- Carries one free-running wheel of a pool cleaner between the two legs of a plastic fork.
- Datum: outer face of the first leg, measured along the bore. The legs' outer faces are 22.4 mm apart, and the gap between them is 17.1 mm at the bore.
- Both legs have a 5.92 mm bore. Each leg's outer face is flat to at least 8.5 mm from the bore's axis all round.
- The wheel's hub is 15.6 mm long. Its bore is 6.24 mm in the middle and 6.44 mm at the ends.
- The axle must not turn in the fork or work out of it, and must not stand out past the second leg.
- Worst load: 100 N at mid-wheel, when the cleaner is set down on one wheel, full of water. In use the wheel turns at about 95 rpm, wetted by pool water.
- Chlorinated water; the outer end is visible and should look black.
- 120,000 a year.

At 120,000 a year, a headed pin is best struck from wire. Type 316 stainless stands up to chlorinated water, and blackening gives the look asked for.

The shank is 6 mm. That is 0.08 mm over the fork's bores, so it presses in, and a knurl under the head keeps it from turning. The wheel still has 0.24 mm of play at its tightest. Strength is no issue: 100 N at the middle of a 19.7 mm span gives 493 N mm, or about 23 MPa.

The head is 12.5 mm across and 2 mm high with a chamfered edge. It stops the axle at the leg's face and stays well within the leg. The shank is 22.4 mm long and ends flush with the second leg, where a small taper to 5.4 mm leads it into the bores.

The model, in FreeCAD:

```python
"""Axle. z = 0 lies under the head, on the first leg's outer face, and the shank runs toward -Z. It is knurled under the head; the knurl's crests are left out."""

import FreeCAD as App
import Part
from FreeCAD import Vector

AXLE_D, AXLE_HEAD, AXLE_HEAD_H = 6, 12.5, 2
FORK_GAP = 16.4
FORK_LEG = 3
AXLE_L = FORK_GAP + 2 * FORK_LEG
AXLE_PROFILE = [(0, AXLE_HEAD_H), (AXLE_HEAD / 2 - 0.8, AXLE_HEAD_H), (AXLE_HEAD / 2, AXLE_HEAD_H - 0.8), (AXLE_HEAD / 2, 0), (AXLE_D / 2, 0), (AXLE_D / 2, 0.5 - AXLE_L), (AXLE_D / 2 - 0.3, -AXLE_L), (0, -AXLE_L)]

points = [Vector(x, 0, z) for x, z in AXLE_PROFILE]
profile = Part.Face(Part.makePolygon(points + points[:1]))
axle = profile.revolve(Vector(0, 0, 0), Vector(0, 0, 1), 360)

result = axle
Part.show(result)
```
